Two pluggable modules sit belly to belly in a sheet-metal cage, and this part separates them, carries their bellies on faces 3.55 mm above and below the cage's mid-height, closes the gap between them at the mouth and latches both. Each module has a post 2.65 wide, 2.6 long and 0.65 high, pointed at its rear, to be held 2.4 behind the mouth against a 90 N pull and freed when the module's own slider pushes the latch inward; the walls are 0.25 thick and 14.0 apart inside, with slits 0.35 high centred 3.425 above and below mid-height, 2.3 long at 12.25, 23.15 and 34.05 back and 1.6 long at 39.3. A connector's body begins 48.8 back and its two noses reach forward over the module faces to 38.4 back, conductive foam fills the middle of the gap behind the mouth and lifts each latch by 2.5 degrees, two light-pipe tips 1.7 wide arrive 4.9 either side of centre at mid-height, and we build 300,000 a year.

One strip of hard C77000 nickel silver, 0.25 thick, is stamped in a progressive die and folded into two decks joined by a web at the mouth.

The latch decides the material. Each deck has a tongue 5.1 wide, rooted 15 back, which stands 0.6 into the port and must sink 0.65 below flush to pass the post. Over its 12.6 lever that gives at most 1.5 x 125,000 x 0.25 x 1.25 / 12.6² = 370 MPa, against a yield of 585. A curled lip, its edge below the deck, leads the module on. The tongue is drawn as the foam holds it, with a rise of 6.5 degrees: the die bends only 4, and the foam gives the other 2.5. The hole is 3.0 wide for the 2.65 post, and its legs carry 90 / (2 x 1.05 x 0.25) = 171 MPa on average; its corners, rounded 0.3, may still yield locally.

Tabs and keys enter all sixteen slits with 0.05 of play a side. Eight are folded down outside the walls, and the rest stand straight and bear as keys. Triangular windows, 2.2 x 2.4, point at the port that each light reports.

The model, in FreeCAD:

```python
"""Divider."""

from math import cos, radians, sin, tan

import FreeCAD as App
import Part
from FreeCAD import Vector

T = 0.25
BEND_R = 0.25
PORT_W, PORT_H = 14.0, 8.95  # SFP cage, SFF-8432
HEIGHT = 25.5
TOP, INNER, OUTER = HEIGHT / 2, PORT_W / 2, PORT_W / 2 + T
DECK = TOP - T - PORT_H  # the face on which a module's belly slides
TABS, TAB_W, TAB_DROP = [-12.25 - 10.9 * i for i in range(3)], 2.2, 1.3
TAB_LEAN = 0.15  # a tab's fold bears on the edge of its slit, and its end leans back onto the sheet
FAR_TABS = TABS[1:2]  # a setting folds eight tabs, so the four other far ones stand straight in their slits and bear as keys
KEY_X, KEY_W = -39.3, 1.5
WEB_W, NOTCH_W, NOTCH_Z = 13.2, 5.8, 1.8
LAMP_Y, LAMP_W, LAMP_H, SQUARE = 4.9, 2.2, 2.4, (1.6, 2.2)
TONGUE_W, LIP_R, LIP_ANGLE, LIP_L, RISE_ANGLE = 5.1, 0.75, 60, 0.6, 6.5
TONGUE_ROOT = -15
TONGUE_KINK = -7.5
RISE_L = 5.4
CATCH_X, CATCH_W, CATCH_L, CATCH_SIDE, CATCH_R = -2.4, 3.0, 3.3, 0.8, 0.3  # for the SFP latch post of 2.65 x 2.6, SFF-8432
FACE_X = -48.8


def folded(y, points, radius=BEND_R, t=T):
    """Section of a sheet whose middle runs through the points."""
    path = [Vector(*p) for p in points]
    middle = radius + t / 2
    # Points on the middle line, each with its direction: the ends, and three on every bend
    stations = [(path[0], (path[1] - path[0]).normalize())]
    for before, corner, after in zip(path, path[1:], path[2:]):
        into, out = (corner - before).normalize(), (after - corner).normalize()
        half = into.getAngle(out) / 2
        setback = middle * tan(half)
        inward = (out - into).normalize()
        stations += [
            (corner - into * setback, into),
            (corner + inward * (middle / cos(half) - middle), (into + out).normalize()),
            (corner + out * setback, out),
        ]
    stations.append((path[-1], (path[-1] - path[-2]).normalize()))

    left = [Vector(p.x - d.y * t / 2, y, p.y + d.x * t / 2) for p, d in stations]
    right = [Vector(p.x + d.y * t / 2, y, p.y - d.x * t / 2) for p, d in stations]
    section = []
    for side_points, following in ((left, right[-1]), (right[::-1], left[0])):
        start = side_points[0]
        for i in range(1, len(side_points) - 1, 3):
            section.append(Part.LineSegment(start, side_points[i]).toShape())
            section.append(Part.Arc(*side_points[i:i + 3]).toShape())
            start = side_points[i + 2]
        section.append(Part.LineSegment(start, side_points[-1]).toShape())
        section.append(Part.LineSegment(side_points[-1], following).toShape())
    return Part.Face(Part.Wire(section))


z, web, side = DECK - T / 2, -T / 2, OUTER + T / 2

divider = folded(-INNER, [(FACE_X, z), (web, z), (web, 0)]).extrude(Vector(0, 2 * INNER, 0))
notch = Part.makeBox(-TONGUE_ROOT, NOTCH_W, DECK - NOTCH_Z, Vector(TONGUE_ROOT, -NOTCH_W / 2, NOTCH_Z))
divider = divider.cut(notch)

# Latch tongue: it rises 0.6 into the port, so that it presses on the module's belly, and ends in a curled lead-in whose edge stays under the deck
rise, lip = radians(RISE_ANGLE), radians(RISE_ANGLE - LIP_ANGLE)
kink_setback = (LIP_R + T / 2) * tan(rise / 2)
curl_setback = (LIP_R + T / 2) * tan(radians(LIP_ANGLE) / 2)
rise_l = kink_setback + RISE_L + curl_setback
lip_l = curl_setback + LIP_L
kink = (TONGUE_KINK + kink_setback, z)
curl = (kink[0] + rise_l * cos(rise), kink[1] + rise_l * sin(rise))
tip = (curl[0] + lip_l * cos(lip), curl[1] + lip_l * sin(lip))
tongue = folded(-TONGUE_W / 2, [(TONGUE_ROOT, z), kink, curl, tip], LIP_R).extrude(Vector(0, TONGUE_W, 0))
divider = divider.fuse(tongue)

edge = [(CATCH_X, CATCH_W / 2), (CATCH_X - CATCH_SIDE, CATCH_W / 2)]
outline = [*edge, (CATCH_X - CATCH_L, 0), *[(u, -v) for u, v in edge[::-1]], edge[0]]
catch = Part.Face(Part.makePolygon([Vector(u, v, z) for u, v in outline])).extrude(Vector(0, 0, 4 * T))
uprights = [e for e in catch.Edges if abs(e.tangentAt(e.FirstParameter).z) > 0.5]
catch = catch.makeFillet(CATCH_R, uprights)
divider = divider.cut(catch)

keys = [Part.makeBox(KEY_W, 2 * (OUTER + T), T, Vector(KEY_X - KEY_W / 2, -OUTER - T, z - T / 2))]
for x in TABS:
    if x not in FAR_TABS:
        keys.append(Part.makeBox(TAB_W, 2 * T, T, Vector(x - TAB_W / 2, OUTER - T, z - T / 2)))
divider = divider.multiFuse(keys).removeSplitter()
divider = divider.fuse(divider.mirror(Vector(0, 0, 0), Vector(0, 0, 1))).removeSplitter()

# Indicator windows
windows = [Part.makeBox(T, SQUARE[0], SQUARE[1], Vector(-T, -SQUARE[0] / 2, -SQUARE[1] / 2))]
for way in (1, -1):
    u, v = way * LAMP_W / 2, way * LAMP_H / 2
    y = -way * LAMP_Y
    corners = [(y - u, -v), (y + u, -v), (y, v), (y - u, -v)]
    arrow = Part.Face(Part.makePolygon([Vector(0, *c) for c in corners])).extrude(Vector(-T, 0, 0))
    slot_w = OUTER - WEB_W / 2
    slot_y = way * (WEB_W / 2 + OUTER) / 2
    slot = Part.makeBox(T, slot_w, 2 * NOTCH_Z, Vector(-T, slot_y - slot_w / 2, -NOTCH_Z))
    windows += [arrow, slot]
for window in windows:
    divider = divider.cut(window)

# Tabs pass through the walls and are folded down
tabs = []
for way, places in [(-1, TABS), (1, FAR_TABS)]:
    for x in places:
        for level in (z, -z):
            tab = folded(
                -TAB_W / 2,
                [(way * INNER, level), (way * (side + TAB_LEAN), level), (way * side, level - TAB_DROP)],
            ).extrude(Vector(0, TAB_W, 0))
            tab.rotate(Vector(0, 0, 0), Vector(0, 0, 1), 90)
            tab.translate(Vector(x, 0, 0))
            tabs.append(tab)
divider = divider.multiFuse(tabs).removeSplitter()

result = divider
Part.show(result)
```
